Above and below a door leaf's window, something hidden must carry the studs for the pane's retainer. Distances run outward from the edge of the pane's room, and sideways from the window's middle, in mm.

- Three M4 clinch studs, 9 out, at the middle and 180 to each side.
- Below the window only: one M6 clinch stud for an earth lead, 25 out, at the middle.
- Lies on the back of a 1.5 mm steel front sheet, whose visible side must stay unbroken.
- Uprights on both sides stand 457 apart.
- Above the window, a cross member starts 49 out.
- Load: light clamping of foam tape, and air pressure of 25 Pa on the pane.
- Coated together with the leaf, but with the earth stud and a pad round it masked, so that the lead meets bare metal; edges safe to handle.
- Two a leaf, four a door: 4,000 a year.

Studs set straight into the front sheet would show, so they are pressed into a separate strip that is spot welded behind it. DC01 steel, 1.5 thick, matches the front sheet, which makes for an even spot weld.

The strip is 456 long and drops between the uprights with 0.5 to spare at each end. At 34 wide, both stud lines sit 9 from an edge: the M4 line from the inner one, the M6 from the outer. It also stays 15 short of the cross member above the window.

Only the lower strip needs the earth stud, but every strip gets the hole. That keeps one blank for both places, and the spare hole does not show from the front. The piece is flat, so laser cutting and a brushed edge break of 0.25 finish it before the studs go in. The brush runs along the outline only: the stud holes keep their sharp edges, because the studs clinch in that metal.

CAD program (FreeCAD, mm):

```python
"""Stud strip. Carries the studs above and below the window; the lower one also takes the earth stud."""

import FreeCAD as App
import Part
from FreeCAD import Vector

SKIN = 1.5
BREAK = 0.25  # edge break of the outline, brushed because the blank is too long to tumble; the stud holes stay sharp
STUD_STRIP = (456, 3, 180)
STRIP_W = 34
STUD_X = 9
STUD_D = 4
EARTH_X = 25
EARTH_D = 6


def row(length, count, pitch):
    """Evenly spaced places about the middle of a strip."""
    return [(k - (count - 1) / 2) * pitch for k in range(count)]


strip = Part.makeBox(STRIP_W, SKIN, STUD_STRIP[0], Vector(0, 0, -STUD_STRIP[0] / 2))
outline = [e for e in strip.Edges if e.BoundBox.YLength < SKIN / 2]
strip = strip.makeChamfer(BREAK, outline)

holes = [
    Part.makeCylinder(STUD_D / 2, SKIN, Vector(STUD_X, 0, z), Vector(0, 1, 0))
    for z in row(*STUD_STRIP)
]
holes.append(Part.makeCylinder(EARTH_D / 2, SKIN, Vector(EARTH_X, 0, 0), Vector(0, 1, 0)))

result = strip.cut(holes)
Part.show(result)
```
